- Job: ends the travel of the nut on a caliper's adjusting screw, so that the nut cannot run off.
- Screw: M4 x 0.7, threaded to its free end. The stop's working face must sit 4.4 mm back from that end.
- Nut: its back is flat and square to the screw, with a 5.6 mm bore and a 10.5 mm outer edge, cut across by a 1.4 mm slit.
- Fingers can drive the nut against the stop with 0.2 N·m, which gives up to 480 N. The nut must neither wedge on the stop nor unscrew it.
- Users handle the outer end, and the tool lies in a drawer: no more than 20 mm beyond the working face.
- 2,000 a year, fitted last.

A closed cap covers the raw end of the screw and gives the nut a square face to meet. It is 6.5 mm in diameter, so it touches the nut on a ring from 5.6 to 6.5 mm. Less the slit, that is about 7 mm², and 480 N gives some 70 MPa.

The ring is narrow, so the working face keeps a sharp edge: a 0.3 mm chamfer there would leave only 0.15 mm of width. The outer end, which fingers touch, has the chamfer.

The length of 8 mm follows from the blind thread. The screw enters 4.4 mm, the thread runs 5.5 mm, and the drill goes to 6.6 mm to give the tap room. The drill's point ends at 7.2 mm, leaving a 0.8 mm floor.

It is a small turned part with light stress, so free-cutting 11SMnPb30 suits it. Thread locker keeps the nut from driving it off.

The part in CadQuery (millimetres):

```python
"""End stop."""

from math import radians, tan
import cadquery as cq

THREAD, PITCH = 4, 0.7
STOP_D, STOP_L = 6.5, 8
STOP_TAP = 5.5
STOP_DRILL = 6.6
CHAMFER, DRILL_POINT = 0.3, 140
STOP_POINT = (THREAD - PITCH) / 2 / tan(radians(DRILL_POINT / 2))

core = (THREAD - PITCH) / 2
stop = (
    cq.Workplane("XY")
    .circle(STOP_D / 2)
    .extrude(STOP_L)
    .faces(">Z")
    .edges()
    .chamfer(CHAMFER)  # the other end stays square: the nut's back meets it flat
)

# blind thread
bore = (
    cq.Workplane("XZ")
    .polyline([(0, 0), (THREAD / 2, 0), (THREAD / 2, STOP_TAP), (core, STOP_TAP), (core, STOP_DRILL),
               (0, STOP_DRILL + STOP_POINT)])
    .close()
    .revolve(360, (0, 0, 0), (0, 1, 0))
)

result = stop.cut(bore)
```
